- What it does: seals a vacuum gripper against the top of a carton, which may be creased or taped.
- It sticks to a flat plate 150 × 62 mm. Datum: the plate's centre.
- The plate has 21 small suction holes, seven by three, at a pitch of 18 × 19 mm. Each must serve a space of its own, so that one leak doesn't empty the others.
- Four M3 screw heads, 5.5 mm across and 3 mm high, stand out of the plate at x = ±70.5, y = ±18. They must not touch the carton.
- Vacuum: 0.6 bar below the room's pressure. Wanted: at least 250 N with everything sealed.
- It wears and is replaced on site.
- 2,000 a year for new grippers.

Soft foam follows creases and tape, and a flat pad can be die cut in one stroke and peeled off when worn. All its features are therefore plain through-cuts.

The windows are as large as the pitch allows: 15 × 16 mm with 2 mm corners, which leaves webs 3 mm wide to seal one cell from the next. Together they give 21 × 237 mm² × 0.06 N/mm² = 298 N. The long edges keep 4 mm of foam and the short ends 13.5 mm.

The pad is 5 mm thick and is drawn for button heads 1.65 mm high, which lie 3.35 mm below its face until it is squeezed. Slots 6.5 mm wide clear these heads, 5.7 mm across, by 0.4 mm on each side. They run out at the short ends, so no thin strip of foam is left there to tear. The slots stay more than 5 mm from the nearest cell, so they don't leak into it.

The brief's 3 mm heads would lie only 2 mm below the face, and would touch the carton once the vacuum is on. Its 298 N rest on about 4,150 mm² of foam, which makes 0.072 N/mm², and soft closed-cell foam gives some 40 % at that: the whole 2 mm. The gripper's designer is therefore asked to change the four screws to M3 button heads (ISO 7380) of the same length. With these, about 1.35 mm stays free under vacuum. A thicker pad would clear the 3 mm heads too, but its webs, 3 mm wide, would fold over more easily.

CAD program (build123d, mm):

```python
"""Foam pad."""

from functools import cache
from build123d import *

VACUUM_SIZE = (150, 62, 26)
FOAM_T = 5
SUCTION_GRID, FOAM_CELL = (18, 19, 7, 3), (15, 16, 2)  # 298 N at 0.6 bar of vacuum
SUCTION_SCREWS = (141, 36)


def grid(dx, dy, nx=2, ny=2, y=0):
    return [(dx * (i - (nx - 1) / 2), y + dy * (k - (ny - 1) / 2)) for i in range(nx) for k in range(ny)]


def vacuum_outline():
    with BuildSketch() as outline:
        RectangleRounded(*VACUUM_SIZE[:2], 2)
    return outline.sketch


@cache
def make_foam_pad():
    with BuildPart() as pad:
        with BuildSketch():
            add(vacuum_outline())
            with Locations(*grid(SUCTION_SCREWS[0] + 6, SUCTION_SCREWS[1])):  # room for M3 button heads, 5.7 across and 1.65 high
                SlotCenterToCenter(6, 6.5, mode=Mode.SUBTRACT)
            with Locations(*grid(*SUCTION_GRID)):
                RectangleRounded(*FOAM_CELL, mode=Mode.SUBTRACT)
        extrude(amount=FOAM_T)
    return pad.part


result = make_foam_pad()
```
